A robot arm's turntable runs in its own bearing and is turned by a servo hanging below it. This part holds that servo. From the shaft's axis, with y away from the servo's tail, the servo has M2 threads at x = ±7.25 mm and y = −14 and −26 mm in its top face. Its 20 mm horn rises through that face, and a 45 mm flange bolted to the horn turns 4.55 mm above it. Four M3 pillars stand at 45° on a 71 mm circle. The servo stalls at 2 N m. The bearing fixes the horn's height, so small height errors must not load the servo with the arm's 0.7 kg. Indoor use; 600 a year.

The servo must be held firmly against turning and loosely up and down. A flat plate does both if the servo sits on a tongue, so this is one laser-cut piece of 1.9 mm 5052-H32, 60 mm square.

Two 2 mm cuts free a 33 mm wide tongue that is rooted 21 mm beyond the shaft. A 22 mm wide slot clears the horn and runs back to the root, so the tongue hangs on two strips 5.5 mm wide. The horn pushes at the shaft, 21 mm from the root and 14 mm from the nearer screws. As plain strips they give 3 × 70,000 × 6.3/(21³ + 14³) = 110 N/mm, and the slot's round ends make that somewhat more. A height error of 0.1 mm then puts some 10 to 20 N on the servo, to be tested, while the arm's weight stays on the bearing.

Against torque the strips work as a pair 27.5 mm apart: 2000/27.5 = 73 N each, or 7 MPa.

Plate and M2 heads together stand 1.9 + 1.6 = 3.5 mm above the servo, which leaves 1 mm under the turning flange.

CAD program (FreeCAD, mm):

```python
"""Servo plate. Carries the base servo on a tongue that is stiff to its torque, but leaves the arm's weight to the bearing."""

import math
import FreeCAD as App
import Part
from FreeCAD import Vector

PLATE = 1.9
M2_HOLE = 2.4
M3_HOLE = 3.4
HORN_CLEAR = 22
ARM_CASE_HOLES = [(x, y) for x in (14, 26) for y in (-7.25, 7.25)]
POST_R = 35.5
TONGUE_W, TONGUE_ROOT, TONGUE_GAP = 33, 21, 2


def polar(r, degrees):
    return r * math.cos(math.radians(degrees)), r * math.sin(math.radians(degrees))


def slot(x, y0, y1, width):
    """Slot along y, with its end arcs centred at y0 and y1."""
    r = width / 2
    wire = Part.Wire([
        Part.Arc(Vector(x + r, y1, 0), Vector(x, y1 + r, 0), Vector(x - r, y1, 0)).toShape(),
        Part.LineSegment(Vector(x - r, y1, 0), Vector(x - r, y0, 0)).toShape(),
        Part.Arc(Vector(x - r, y0, 0), Vector(x, y0 - r, 0), Vector(x + r, y0, 0)).toShape(),
        Part.LineSegment(Vector(x + r, y0, 0), Vector(x + r, y1, 0)).toShape(),
    ])
    return Part.Face(wire).extrude(Vector(0, 0, PLATE))


POSTS = [polar(POST_R, 45 + 90 * k) for k in range(4)]

size = 2 * POSTS[0][0] + 10
plate = Part.makeBox(size, size, PLATE, Vector(-size / 2, -size / 2, 0))
corners = [e for e in plate.Edges if e.BoundBox.ZLength > PLATE / 2]
plate = plate.makeFillet(5, corners)

cuts = [slot(0, 0, TONGUE_ROOT - HORN_CLEAR / 2, HORN_CLEAR)]
for side in (-1, 1):
    cuts.append(slot(side * (TONGUE_W + TONGUE_GAP) / 2,
                     TONGUE_ROOT - size + TONGUE_GAP / 2,
                     TONGUE_ROOT - TONGUE_GAP / 2,
                     TONGUE_GAP))
for x, y in POSTS:
    cuts.append(Part.makeCylinder(M3_HOLE / 2, PLATE, Vector(x, y, 0)))
for x, y in ARM_CASE_HOLES:
    # turned by -90 degrees, so the arm's case lies along -y
    cuts.append(Part.makeCylinder(M2_HOLE / 2, PLATE, Vector(y, -x, 0)))

result = plate.cut(cuts).removeSplitter()
Part.show(result)
```
